Bottom half of a rail-mounted control box for a 24 to 36 V board; 5,000 a year. Datum: rail centre, on the standing plane; y rearward.

- Hook the front edge of an IEC 60715 TH35-7.5 rail, or take two M4 screws to a panel.
- Guide a catch 20 wide, top z 4.2, moving 2.6 rearward. Wings to x ±12, underside z 2.9, at y 17.75–21.75 and 27.95–31.95. Two barbs, x ±5.4, front faces y 22, top z 5.2. Its spring (3 diameter, z 3.7) ends at y 30.75.
- Carry a 1.6 board, underside z 6.4, with 2.9 screws into the lid at (-54.5, -24), (46, -24), (54.5, 24), (-44, 24).
- Meet the lid at z 8.6: 126 x 76 at z 0, 3° taper, front right and rear left notched 10 x 12.
- Continue the lid's front recesses: x -41.5, -19, 34; 18.2 square, 0.8 deep, centre z 14.4. The window in each is 15 x 13.8, centre z 14.9.
- Take 100 N through the board at (-7, 8), (44, 8), (-16, 18) or (0, 22), and 50 N cable tugs. Back the board at (-7, 16) too, where a screwdriver turns a dial.
- Take 100 N on the catch at either end of its travel.

Hooks, guides and board supports in one piece at 5,000 a year mean injection moulding. ABS V0 suits walls round a powered board.

The rail channel is 35.5 wide and 4.4 deep, and the 2 mm floor steps up over it with a 1.6 roof. Four hooks reach 1.45 under the front flange, with a gap of 1.1 that flares by 8° for hooking on at a tilt. Windows in the floor let the core form the hooks and the catch's guides, so the mould needs no slides.

The catch's rear wings enter through gaps in the guides, 4.6 forward of their place. Slots in the roof then stop the barbs, and the guide windows end where the rear wings must stop. At 100 N the wings press on the window ends with about 21 MPa, and the barbs on their slots with about 26, under the 40 or so at which ABS yields.

Bosses at the screws and small pads under the board carry the 100 N to the floor. The outer wall ends at z 8.4, 0.2 short of the lid, so the screws clamp the board and not the seam. A 1 mm lip rises inside the lid. The notched corners leave ears with 4.5 holes for the M4 screws.

The model, in CadQuery:

```python
"""Base."""

from math import cos, radians, sin, tan
import cadquery as cq

WIDTH, HEIGHT = 126, 28.5
DEPTH = 76
DRAFT = 3
CORNER_R = 1
WALL, FLOOR, INNER_R, ROOT_R = 2.2, 2, 0.8, 0.6
CORE_DRAFT = 1
SHUT_DRAFT = 3
FIT, PLAY = 0.1, 0.2  # clearances: at bought parts, and between mouldings
NOTCH_W, NOTCH_D, NOTCH_R = 10, 12, 4
SEAM_Z, SEAM_GROOVE = 8.6, 0.6
LIP_T = 1
LIP_H = 1.5
GATE_X = 0  # the cover's rear wall keeps its full thickness at the gate
FOOT_SIZE, FOOT_H, FOOT_INSET = 12, 0.5, 0.5
EAR_H, EAR_HOLE = 4.2, 4.5  # ISO 273 clearance for M4
EARS = [(58, -31.5), (-58, 31.5)]
LIP_Z = SEAM_Z + LIP_H
FRONT = cq.Plane(origin=(0, -DEPTH / 2, 0), xDir=(1, 0, 0),
                 normal=(0, -cos(radians(DRAFT)), sin(radians(DRAFT))))
JACK_XS, BLANK_X = (-41.5, 34), -19
BEZEL, BEZEL_R, BEZEL_Z, BEZEL_DEEP, BEZEL_SLOPE = 18.2, 3.5, 14.4, 0.8, 10
WINDOW_W, WINDOW_H, WINDOW_Z, WINDOW_TOP_R, WINDOW_SILL_R = 15, 13.8, 14.9, 2, 0.5
PORT_XS = (*JACK_XS, BLANK_X)
CHANNEL_Z, CHANNEL_ROOF = 4.4, 1.6
MOUTH_W, MOUTH_D, MOUTH_Z, THROAT_W = 43.6, 9, 3.5, 40  # the front recess
RIB_XS, RIB_W = (-4.9, 4.9), 4.2
RIB_CORE_W, RIB_CORE_L = 1.6, 8
RAIL_W = 35
RAIL_GRIP = 1.2
CHANNEL_W, HOOK_GAP, HOOK_FLARE = 35.5, 1.1, 8  # room for the largest rail, tilted as it is hooked on
HOOK_XS, HOOK_W = (-36, 36), 12
SHUT_OFF = 0.4  # by which a window overlaps the hook or lip under it
CHANNEL_Y = CHANNEL_W / 2
HOOK_Y, HOOK_Z = RAIL_W / 2 - RAIL_GRIP, CHANNEL_Z - HOOK_GAP
RIB_Y, STEP_Z = MOUTH_D - DEPTH / 2, CHANNEL_Z + CHANNEL_ROOF
LATCH_W = 20
TRAVEL = 2.6
WING_W, WING_T, WING_L, WING_PITCH = 2, 1.3, 4, 10.2
ENTRY = 4.6  # how far forward of its place the latch is laid in
TONGUE_XS = (-5.4, 5.4)
TONGUE_W = 2.6
BARB_Y = 22
BARB_L = 2.5
SPRING_D = 3
SPRING_L = 11
SPRING_Z = 3.7
SEAT_L, TROUGH_D = 2, 3.4
LATCH_TOP = CHANNEL_Z - PLAY
WING_Z = LATCH_TOP - WING_T
WING_YS = [CHANNEL_Y + WING_L / 2 + k * WING_PITCH for k in range(2)]
SPRING_Y, POCKET_L = CHANNEL_Y + SEAT_L, SPRING_L + SEAT_L + ENTRY + PLAY
BOARD_TOP = 8
BOARD_T = 1.6
SCREW_Y = 24
SCREWS = [(-54.5, -SCREW_Y), (46, -SCREW_Y), (54.5, SCREW_Y), (-44, SCREW_Y)]
SCREW_HOLE = 3.4
COUNTERBORE_D = 6.2
BOSS_D = 8.4
WEB_W, PAD_D = 6, 5
PILLARS = [(-7, 8), (44, 8), (-16, 18), (0, 22)]  # here the lid's pillars press on the board
BOARD_Z = BOARD_TOP - BOARD_T
SCREW_Z = BOARD_Z - FLOOR
DIAL = (-7, 16)


def drafted(xs, width, low, high, z, height, angle):
    """Blocks at xs, from low to high in y, drawn at z and extruded by height: they narrow by angle a side."""
    if angle < 0:  # start from the wide end
        grow = abs(height) * tan(radians(-angle))
        return drafted(xs, width + 2 * grow, low - grow, high + grow, z + height, -height, -angle)
    return (
        cq.Workplane("XY", origin=(0, 0, z))
        .pushPoints([(x, (low + high) / 2) for x in xs])
        .rect(width, high - low)
        .extrude(height, taper=angle)
    )


def case_plan(inset, corner_r, z):
    """The case's outline at z, with a notch at each ear, smaller all round by inset."""
    x, y = WIDTH / 2 - inset, DEPTH / 2 - inset
    a, b = x - NOTCH_W, y - NOTCH_D
    points = [(-x, -y), (a, -y), (a, -b), (x, -b), (x, y), (-a, y), (-a, b), (-x, b)]
    plan = cq.Wire.makePolygon([cq.Vector(px, py, z) for px, py in points], close=True)
    notches = [v for v in plan.Vertices() if abs(v.X) < x - 1 and abs(v.Y) < y - 1]
    plan = plan.fillet2D(NOTCH_R + inset, notches)
    corners = [v for v in plan.Vertices() if abs(v.X) > x - 0.01 or abs(v.Y) > y - 0.01]
    return plan.fillet2D(corner_r, corners)


def case_layer(inset, low, high):
    """The part of the case's drafted block between two heights, smaller all round by inset."""
    gap = inset + low * tan(radians(DRAFT))
    width = WIDTH - NOTCH_W - 2 * gap
    far, near = DEPTH / 2 - gap, DEPTH / 2 - NOTCH_D - gap
    layer = drafted([-NOTCH_W / 2], width, -far, near, low, high - low, DRAFT).union(
        drafted([NOTCH_W / 2], width, -near, far, low, high - low, DRAFT)
    )
    # The two slanted edges nearest the middle are those of the notches
    layer = layer.edges("not #Z").sort(lambda e: e.Center().Length)[2:].fillet(max(CORNER_R - inset, INNER_R))
    return layer.edges("not #Z").sort(lambda e: e.Center().Length)[:2].fillet(NOTCH_R + inset)


def lip_form():
    """The outside of the base's lip, which is broken at the ports and the cover's gate."""
    gaps = (
        cq.Workplane("XY")
        .pushPoints([(x, -DEPTH / 2) for x in PORT_XS] + [(GATE_X, DEPTH / 2)])
        .rect(BEZEL + 2 * LIP_T, 4 * WALL)
        .extrude(HEIGHT)
    )
    return case_layer(WALL - LIP_T, EAR_H, LIP_Z).cut(gaps)


def ports():
    """The three recessed windows, which cross the seam."""
    bezel = cq.Sketch().rect(BEZEL, BEZEL).vertices().fillet(BEZEL_R).reset()
    window = (
        cq.Sketch()
        .rect(WINDOW_W, WINDOW_H)
        .vertices(">Y")
        .fillet(WINDOW_TOP_R)
        .reset()
        .vertices("<Y")
        .fillet(WINDOW_SILL_R)
        .reset()
    )
    bezels = (
        cq.Workplane(FRONT)
        .placeSketch(*[bezel.moved(cq.Location((x, BEZEL_Z, 0))) for x in PORT_XS])
        .extrude(-BEZEL_DEEP, taper=BEZEL_SLOPE)
    )
    windows = (
        cq.Workplane(FRONT)
        .placeSketch(*[window.moved(cq.Location((x, WINDOW_Z, 0))) for x in PORT_XS])
        .extrude(-WALL - SHUT_OFF, taper=CORE_DRAFT)
    )
    return bezels.union(windows)


def channels(more):
    """The hollows of the underside, larger all round by more: rail channel, the latch's way with its entry, front recess."""
    roof, recess = min(CHANNEL_Z + more, STEP_Z), MOUTH_Z + more
    entry_y, entry_l = WING_YS[1] - ENTRY, DEPTH / 2 if more else WING_L + 2 * PLAY
    front = -DEPTH / 2 - WALL
    cut = cq.Workplane("XY")
    for width, low, high, height in (
        (WIDTH + 2 * WALL, -CHANNEL_Y, CHANNEL_Y, roof),
        (LATCH_W + 2 * PLAY, 0, DEPTH / 2 + WALL, roof),
        (LATCH_W + 2 * (WING_W + PLAY), entry_y - entry_l / 2, entry_y + entry_l / 2, roof),
        (MOUTH_W, front, RIB_Y, recess),
        (THROAT_W, front, front + DEPTH / 2, recess),
    ):
        cut = cut.union(drafted([0], width + 2 * more, low - more, high + more, height, -height, -CORE_DRAFT))
    return cut


def spring_pocket():
    """The hollow over the latch that takes the upper part of its spring."""
    return (
        cq.Workplane("XZ", origin=(0, SPRING_Y + SPRING_L, 0))
        .center(0, SPRING_Z)
        .circle(TROUGH_D / 2)
        .extrude(POCKET_L)
    )


def floor_windows():
    """Openings through which the mould forms the hooks and the latch's guides; the slots for its barbs; the ribs' hollows."""
    cut = cq.Workplane("XY")
    for xs, width in ((HOOK_XS, HOOK_W), (RIB_XS, RIB_W)):
        cut = cut.union(drafted(xs, width + 2 * SHUT_OFF, -CHANNEL_Y - FIT, SHUT_OFF - HOOK_Y - FIT,
                                HOOK_Z - SHUT_OFF, 2 * FLOOR, -SHUT_DRAFT))
    flare = cq.Plane(origin=(0, -CHANNEL_Y, HOOK_Z), xDir=(1, 0, 0),
                     normal=(0, sin(radians(HOOK_FLARE)), cos(radians(HOOK_FLARE))))
    cut = cut.cut(cq.Workplane(flare).rect(WIDTH, DEPTH).extrude(-FLOOR))
    wings = drafted([-(LATCH_W + WING_W) / 2, (LATCH_W + WING_W) / 2], WING_W + 2 * SHUT_OFF,
                    CHANNEL_Y - SHUT_OFF, CHANNEL_Y + WING_PITCH + WING_L + TRAVEL,
                    WING_Z - FIT, 2 * FLOOR, -SHUT_DRAFT)
    barbs = drafted(TONGUE_XS, TONGUE_W + 2 * SHUT_OFF, BARB_Y, BARB_Y + BARB_L + TRAVEL,
                    CHANNEL_Z, 2 * FLOOR, -SHUT_DRAFT)
    cores = (
        cq.Workplane("XY", origin=(0, 0, FOOT_H + FLOOR))
        .pushPoints([(x, (RIB_Y - CHANNEL_Y) / 2) for x in RIB_XS])
        .slot2D(RIB_CORE_L, RIB_CORE_W, 90)
        .extrude(2 * FLOOR, taper=-SHUT_DRAFT)
    )
    return cut.union(wings).union(barbs).union(cores)


def counterbores():
    return cq.Workplane("XY").pushPoints(SCREWS).circle(COUNTERBORE_D / 2).extrude(SCREW_Z, taper=CORE_DRAFT)


# Ears, then the wall with its shadow groove and lip
foot_gap = FOOT_H * tan(radians(DRAFT))
base = (
    drafted([0], WIDTH - 2 * foot_gap, foot_gap - DEPTH / 2, DEPTH / 2 - foot_gap, FOOT_H, EAR_H - FOOT_H, DRAFT)
    .edges("not #Z")
    .fillet(CORNER_R)
)
base = base.union(case_layer(0, EAR_H, SEAM_Z - SEAM_GROOVE))
base = base.union(case_layer(SEAM_GROOVE, EAR_H, SEAM_Z - PLAY))  # short of the cover, so that the screws clamp the board
base = base.union(lip_form())
feet = (
    cq.Workplane("XY")
    .rarray(WIDTH - FOOT_SIZE - 2 * FOOT_INSET, DEPTH - FOOT_SIZE - 2 * FOOT_INSET, 2, 2)
    .rect(FOOT_SIZE, FOOT_SIZE)
    .extrude(FOOT_H)
    .edges("|Z")
    .fillet(INNER_R)
)
base = base.union(feet)

# Inside: the floor steps over the channels, and carries the bosses, each webbed to the step, and the pads under the board
room_inset = WALL + LIP_Z * tan(radians(DRAFT))
room_taper = (LIP_Z - FOOT_H - FLOOR) * tan(radians(CORE_DRAFT))
room_block = cq.Solid.makeLoft(
    [
        case_plan(room_inset + room_taper, INNER_R - room_taper, FOOT_H + FLOOR),
        case_plan(room_inset, INNER_R, LIP_Z),
    ],
    True,
)
room = cq.Workplane(obj=room_block).faces("<Z").edges().fillet(ROOT_R)
webs = (
    cq.Workplane("XY")
    .pushPoints([(x, y / 2) for x, y in SCREWS])
    .rect(WEB_W, SCREW_Y)
    .extrude(STEP_Z, taper=CORE_DRAFT)
)
bosses = cq.Workplane("XY").pushPoints(SCREWS).circle(BOSS_D / 2).extrude(BOARD_Z, taper=CORE_DRAFT)
pads = cq.Workplane("XY").pushPoints([DIAL, *PILLARS]).circle(PAD_D / 2).extrude(BOARD_Z, taper=CORE_DRAFT)
trough = (
    cq.Workplane("XY")
    .center(0, SPRING_Y + SPRING_L - POCKET_L / 2)
    .slot2D(POCKET_L + TROUGH_D, TROUGH_D, 90)
    .extrude(BOARD_Z, taper=CORE_DRAFT)
)
room = room.cut(channels(FLOOR)).cut(webs).cut(bosses).cut(pads).cut(trough)
base = base.cut(room)

base = base.cut(channels(0)).cut(spring_pocket()).cut(counterbores()).cut(ports())
base = base.cut(cq.Workplane("XY").pushPoints(SCREWS).circle(SCREW_HOLE / 2).extrude(HEIGHT))
base = base.cut(cq.Workplane("XY").pushPoints(EARS).circle(EAR_HOLE / 2).extrude(EAR_H, taper=-CORE_DRAFT))

# Fixed rail hooks: two wide ones, and the ends of the two cored ribs in the front recess
base = base.union(drafted(RIB_XS, RIB_W, RIB_Y, -HOOK_Y, FOOT_H, CHANNEL_Z - FOOT_H, -CORE_DRAFT))
base = base.union(
    drafted(HOOK_XS, HOOK_W, HOOK_Y - 2 * CHANNEL_Y, -HOOK_Y, FOOT_H, CHANNEL_Z - FOOT_H, -CORE_DRAFT)
)
base = base.cut(floor_windows())

# The spring's fixed seat, which reaches down into the latch
seat = (
    cq.Workplane("XZ", origin=(0, SPRING_Y + SPRING_L, 0))
    .center(0, (CHANNEL_Z + SPRING_Z) / 2)
    .slot2D(CHANNEL_Z - SPRING_Z + SPRING_D, SPRING_D, 90)
    .extrude(-SEAT_L)
)
base = base.union(seat)

result = base
```
